- What it is: the outer half of a toy robot's right forearm, split lengthwise.
- Datum: the elbow axis where it crosses the split, square to it. The wrist is 35 mm below.
- Upper arm: a 19 mm barrel whose face lies 9.7 mm outward, with a 5.1 mm bore. A rubber ring on the far side pushes it outward against this half. The elbow bends from straight to 90 degrees and must hold its pose. At both ends this half's upper edge, 5 mm below the axis, meets the upper arm.
- Inner half: 4.15 mm seats, 1 mm deep, on the elbow axis and 24 mm below it. Tapping screws of 2.3 x 8 mm come through them, with their heads 2.4 mm inside the split.
- Hand: a 7 mm stub with an 11.5 mm flange from 2 to 3.4 mm above the wrist, ending at 6.3 mm, and a 7 x 1.5 mm rubber ring above the flange. It turns endlessly and must hold its pose.
- Load: 70 N pull on the hand, shared by both halves, and a 0.45 N m twist at the elbow.
- Yearly need: 100,000, for indoor use.

The two halves trap elbow and hand as they close, so neither joint needs a fastener of its own. That calls for ribs and bosses inside a thin shell: ABS, injection moulded, 1.6 mm thick.

The elbow's pivot is the screw boss itself, 4.6 mm at the split and tapered to leave the mould. It turns in the barrel's 5.1 mm bore. A 7.2 mm collar at 9.72 mm takes the barrel's push close to the axis. The ear outside it is 14 mm across. The shell's upper edge stops the elbow: 0.45 N m at some 9.5 mm from the axis is 47 N, or about 3 MPa in a 1.6 mm wall 10 mm wide, even if this half takes it alone.

At the wrist the end wall has a 7.25 mm bore and carries the flange. A 70 N pull spreads over some 63 mm², or 1.1 MPa. A rib 4.55 mm above the wrist leaves 1.15 mm over the flange, which squeezes the ring.

Both bosses end in 4 mm spigots that stand 1 mm past the split. They locate the other half and lengthen the screws' bite to 6.6 mm.

The model, in build123d:

```python
"""Right forearm outer."""

import math
from functools import cache
from build123d import *

X = Vector(1, 0, 0)
Z = Vector(0, 0, 1)
WALL = 1.6
RIB = 1.1  # at its free edge
DRAFT = math.tan(math.radians(0.7))  # bosses, ribs and holes
END_DRAFT = math.tan(math.radians(1))  # flat ends of a shell
CROWN = math.tan(math.radians(4))  # both halves of a shell lean in from their seam
FAR = 36  # deeper than any shell
PLAY = 0.25  # moulded running fits, on the diameter
PILOT_D, PILOT_DEEP, BOSS_D = 1.9, 18, 4.6  # a pilot hole at its mouth
SPIGOT_D, SPIGOT_H = 4, 1
WELL_D, WELL_BOSS_D, WELL_FLOOR, CLEAR_D = 4.9, 7.2, 2.4, 2.6
FOREARM = 35
SQUEEZE = 0.8  # every friction ring is squeezed by a fifth
SMALL_RING = 7
CORD = 1.5
SQUEEZED = SQUEEZE * CORD
FOREARM_ROWS = [(0.3 - FOREARM, -8.7, 8.7, 9.3, 3.5, 3.5), (-27, -9.8, 10, 10.8, 4, 4.3), (-17, -10.6, 11.8, 12.6, 4.3, 5), (-9, -10.6, 11.8, 13.1, 4, 4.5), (-5, -10.4, 11, 13, 3.3, 3.3)]
BARREL_D, BARREL_X, ELBOW_EAR_D, ELBOW_EAR_X = 19, 9.7, 14, (10.85, 14)
FOREARM_SCREW_Z = -24
WRIST_FLANGE = (2, 3.4)
WRIST_END = 6.3


def spot(way, u, z, h=0):
    """The point u along a seam, z up and h off the seam, for the half that lies toward way (X, Y or their opposites)."""
    return (Vector(0, u, z) if way.X else Vector(u, 0, z)) + way * h


def curve(points, edge=0):
    """A curve that rounds the corners of a polygon: fully, or within about edge of each corner on the longer sides."""
    poles = [points[0]]
    for a, b, tight in zip(points, points[1:], edge if isinstance(edge, list) else [edge] * len(points)):
        step = (b - a).normalized() * min(2 * tight, (b - a).length / 3)
        poles += [a + step, b - step, b] if tight else [b]
    spans = len(poles) - 2
    return Edge.make_bspline(poles, [0, 0, *range(spans + 1), spans, spans], 2)


def rounded(ring, edge):
    """A closed polygon whose corners are arcs that begin edge from each corner."""
    cuts = []
    for before, at, after in zip(ring[-1:] + ring, ring, ring[1:] + ring[:1]):
        back = min(edge, 0.4 * (before - at).length, 0.4 * (after - at).length)
        cuts.append((at + (before - at).normalized() * back, at - before, at + (after - at).normalized() * back))
    return Wire([e for (a, way, b), (c, _, _) in zip(cuts, cuts[1:] + cuts[:1]) for e in (Edge.make_tangent_arc(a, way, b), Edge.make_line(b, c))])


def moved_in(points, gaps, closed=True):
    """An anticlockwise polygon with each side moved inward by its gap."""
    points = [Vector(p) for p in points]
    sides = [(b - a).normalized() for a, b in zip(points, points[1:] + points[:1] * closed)]
    out = []
    for k, point in enumerate(points):
        i, j = (k - 1, k) if closed else (max(k - 1, 0), min(k, len(sides) - 1))
        m, n = Z.cross(sides[i]), Z.cross(sides[j])
        if abs(m.cross(n).Z) < 0.3:
            out.append(point + (m + n) * ((gaps[i] + gaps[j]) / 2 / (1 + m.dot(n))))
        else:
            out.append(point + (m * (gaps[i] - m.dot(n) * gaps[j]) + n * (gaps[j] - m.dot(n) * gaps[i])) / (1 - m.dot(n) ** 2))
    return out


def arch(low, top, high, low_u, low_h, top_u, top_h, bulge):
    """Half a section, from top to low along the seam and high above it. Each corner is cut u wide and h high; bulge 0 leaves the cut flat, 0.3 rounds it."""
    corners = []
    for end, u, h, inward in ((top, top_u, top_h, -1), (low, low_u, low_h, 1)):
        h = min(h, 0.8 * high)
        side, face = Vector(end + inward * CROWN * (high - h), high - h), Vector(end + inward * (CROWN * (high - h) + u), high)
        middle = (side + face) / 2
        corners.append([Vector(end, 0), side, middle + (Vector(side.X, high) - middle) * bulge, face])
    return corners[0] + corners[1][::-1]


def inside(sections, wall):
    """The sections of the room that leaves an even wall within the given ones."""
    def at(z):
        (z0, lower), (z1, upper) = next((pair for pair in zip(sections, sections[1:]) if z <= pair[1][0]), sections[-2:])
        return [a + (b - a) * ((z - z0) / (z1 - z0)) for a, b in zip(lower, upper)]

    def stands_out(z, other):
        here, there = at(z), at(other)
        return [(c + d - a - b).dot((b - a).normalized().cross(Z)) / 2 for a, b, c, d in zip(here, here[1:], there, there[1:])]

    levels = [sections[0][0] + wall]
    for z, _ in sections[1:-1]:
        slopes = [(math.atan(-below / 0.1), math.atan(above / 0.1)) for below, above in zip(stands_out(z, z - 0.1), stands_out(z, z + 0.1))]
        z += max((wall * math.sin((a + b) / 2) / math.cos((a - b) / 2) for a, b in slopes), key=abs)
        if levels[-1] + 0.9 < z < sections[-1][0] - wall - 0.9:
            levels.append(z)
    out = []
    for z in [*levels, sections[-1][0] - wall]:
        around = [[wall * math.cos(turn) - d for d in stands_out(z, z + wall * math.sin(turn))] for turn in map(math.radians, range(-75, 76, 15))]
        out.append((z, moved_in(at(z), [max(gaps) for gaps in zip(*around)], closed=False)))
    return out


def hull(sections, way, creases=(), wall=0, edge=2, seam=lambda z: 0):
    """Half a body, lofted upward through (z, arch) sections, with a crease at the listed heights; with wall, the room in it. It runs a little past its seam."""
    sections = inside(sections, wall) if wall else sections
    past, wires = 2 if wall else 1, []
    for k, (z, points) in enumerate(sections):
        first, last = (a + (a - b) * ((a.Y + past) / (b.Y - a.Y)) for a, b in (points[:2], points[:-3:-1]))
        lean = END_DRAFT * ((k == 0) - (k == len(sections) - 1))
        poles = [spot(way, p.X, z + lean * p.Y, p.Y) + X * seam(z) for p in (first, *points[1:-1], last)]
        wires.append(Wire([curve(poles, [edge, 0, 0, edge, 0, 0, edge]), Edge.make_line(poles[-1], poles[0])]))
    cuts = [0, *(k for k, (z, _) in enumerate(sections[:-1]) if k and (wall or z in creases)), len(wires) - 1]
    faces = [Face(wires[0]), Face(wires[-1])]
    for a, b in zip(cuts, cuts[1:]):
        faces += Solid.make_loft(wires[a:b + 1], ruled=b == a + 1).faces()[:-2]
    return Solid(Shell(faces)).fix()


def slab(points, way, levels, edge=0, base=lambda u, z: 0):
    """An outline of (u, z) points lofted toward way through levels of (h, inset), counted from the height base; edge rounds its corners."""
    if sum(a[0] * b[1] - a[1] * b[0] for a, b in zip(points, [*points[1:], points[0]])) < 0:
        points = points[::-1]
    wires = []
    for h, inset in levels:
        ring = [spot(way, p.X, p.Y, h + base(p.X, p.Y)) for p in moved_in(points, [inset] * len(points))]
        wires.append(rounded(ring, edge) if edge else Wire.make_polygon(ring))
    return Solid.make_loft(wires, ruled=True)


def wall_of(points, way, start=-3, end=FAR, edge=0):
    """A rib or pocket with this outline at the seam, which widens by its draft away from the seam."""
    return slab(points, way, [(start, -DRAFT * start), (end, -DRAFT * end)], edge)


def oblong(u0, u1, z0, z1):
    return [(u0, z0), (u1, z0), (u1, z1), (u0, z1)]


def rod(at, way, start, end, d, d_end=None):
    """A cylinder or cone on the line from at toward way."""
    plane = Plane(Vector(at) + way * start, z_dir=way * math.copysign(1, end - start))
    return Solid.make_cone(d / 2, d_end / 2, abs(end - start), plane) if d_end else Solid.make_cylinder(d / 2, abs(end - start), plane)


def post(at, way, d, start=-3, end=FAR):
    """A boss of diameter d at its point at, which widens by its draft toward way."""
    return rod(at, way, start, end, d + 2 * DRAFT * start, d + 2 * DRAFT * end)


def pin_hole(at, way, d, straight=0, deep=PILOT_DEEP):
    """The hole that a core pin leaves: d across at its mouth and as far as straight, and tapered from there."""
    return rod(at, way, -4, straight, d) + rod(at, way, straight, deep, d, d - 1.6 * DRAFT * (deep - straight))


def pilot_boss(at, way, start=-3):
    """The boss that a screw bites into, in the half toward way."""
    return post(at, way, BOSS_D, start) - pin_hole(at, way, PILOT_D)


def spigot(at, way, root=0):
    """The end of a pilot boss, which stands past the seam and locates the other half."""
    return rod(at, way, root, -SPIGOT_H, SPIGOT_D, SPIGOT_D - 0.4) - rod(at, way, -2, 1, PILOT_D)


def well(at, way):
    return post(at + way * WELL_FLOOR, way, WELL_D, 0)


def well_boss(at, way):
    """The boss round a screw's well, with a seat for the spigot and the hole through its floor."""
    return post(at, way, WELL_BOSS_D) - [rod(at, way, -4, SPIGOT_H, SPIGOT_D + 0.15), rod(at, way, 0, WELL_FLOOR + 1, CLEAR_D)]


def shell(skin, hollow, seam, *pegs):
    """A half shell: its skin less its hollow, cut at the seam, with the pegs and spigots that stand past the seam."""
    with BuildPart() as half:
        add(skin)
        add(hollow, mode=Mode.SUBTRACT)
        split(bisect_by=seam, keep=Keep.TOP)
        if pegs:
            add(pegs)
    return half.part


def seam_of(way):
    return Plane((0, 0, 0), z_dir=way)


def arm_hull(rows, way, creases=(), wall=0):
    return hull([(z, arch(front, rear, half, a, a, b, b, 0.1)) for z, front, rear, half, a, b in rows], way, creases, wall)


def forearm_half(x):
    way, screws = X * x, [Vector(), Z * FOREARM_SCREW_Z]
    ring = WRIST_FLANGE[1] + SQUEEZED - 0.05 - FOREARM
    with BuildPart() as skin:
        add(arm_hull(FOREARM_ROWS, way))
        add([rod((0, 0, 0), way, -1, ELBOW_EAR_X[1] - 0.6, ELBOW_EAR_D + 0.4, ELBOW_EAR_D), rod((0, 0, 0), way, ELBOW_EAR_X[1] - 0.6, ELBOW_EAR_X[1], ELBOW_EAR_D, ELBOW_EAR_D - 1.4)])
        add(rod((0, 0, 0), way, ELBOW_EAR_X[1] - 0.5, ELBOW_EAR_X[1] + 1, 8, 10), mode=Mode.SUBTRACT)
        if x < 0:
            add([well(at, way) for at in screws], mode=Mode.SUBTRACT)
    with BuildPart() as hollow:
        add([arm_hull(FOREARM_ROWS, way, wall=WALL), rod((0, 0, 0), way, -2, ELBOW_EAR_X[0], BARREL_D + 0.9, BARREL_D + 0.55)])
        add([*((well_boss if x < 0 else pilot_boss)(at, way) for at in screws), wall_of(oblong(-15, 15, ring, ring + RIB), way)], mode=Mode.SUBTRACT)
        if x > 0:  # the collar that the friction ring presses the barrel against
            add(post(way * (BARREL_X + 0.02), way, WELL_BOSS_D, 0) - pin_hole(Vector(), way, PILOT_D), mode=Mode.SUBTRACT)
        add(rod(Z * -FOREARM, Z, -1, WRIST_END + 0.5, SMALL_RING + PLAY))
    return skin.part, hollow.part, seam_of(way), *(spigot(at, way) for at in screws if x > 0)


@cache
def make_left_forearm_outer():
    return shell(*forearm_half(1))


piece = make_left_forearm_outer()

result = mirror(piece, Plane.YZ)
```
